At each end of a rotary actuator's swing, this lever on the shaft pushes a row of loose 5 mm steel balls, running on a 12 mm radius, against a shock absorber with about 100 N. The shaft is 8.01 mm across with two flats 6.51 apart, and the lever is clamped on it with 3.1 kN between hubs of 11.8 and 11 mm. It swings ±45° in a way 3.2 mm wide along the axis, with a 13.2 mm hole round its middle and the ball groove's outer wall at 14.55 mm radius. A machine makes millions of strokes, and we need 1,000 levers a year.

Hard balls strike the same spot on every stroke, so the flanks must be hard while the middle must take a press fit. 16MnCr5 gives both: the head is case hardened and ground on its flanks, and the hub stays soft.

The outline is flat, so it is laser cut from 2.5 mm sheet, which leaves 0.35 on each side in the way. The hole is broached 8.0 across and 6.5 over the flats, 0.01 tight on the shaft.

The head is 4 mm wide and reaches to 13 mm radius. A ball touches it at 11.1 mm, well inside the tip. From there to the 2.5 mm root blend is a lever of 3.6 mm, so the bending stress is 100 × 3.6/6.7 = 54 MPa. The 12.5 mm hub covers both clamping hubs and clears the hole round it.

The part in CadQuery (millimetres):

```python
"""Catch."""

import cadquery as cq

CATCH_T = 2.5
CATCH_W = 4
CATCH_R = 13
CATCH_HUB_D = 12.5
CATCH_ROOT_R = 2.5
STEM_D = 8
FLATS = 6.5


def double_d(play=0):
    """The hole that takes the shaft's two flats."""
    flats = cq.Workplane("XY").rect(FLATS + play, 2 * STEM_D).extrude(CATCH_T)
    return cq.Workplane("XY").circle((STEM_D + play) / 2).extrude(CATCH_T).intersect(flats)


catch = (
    cq.Workplane("XY")
    .moveTo(0, -CATCH_R / 2)
    .rect(CATCH_W, CATCH_R)
    .extrude(CATCH_T)
    .intersect(cq.Workplane("XY").circle(CATCH_R).extrude(CATCH_T))
    .union(cq.Workplane("XY").circle(CATCH_HUB_D / 2).extrude(CATCH_T))
    .edges("|Z")
    .edges(
        cq.selectors.BoxSelector(
            (-CATCH_W, -CATCH_HUB_D / 2, 0), (CATCH_W, -CATCH_W, CATCH_T)
        )
    )
    .fillet(CATCH_ROOT_R)
    .cut(double_d())
)

result = catch
```
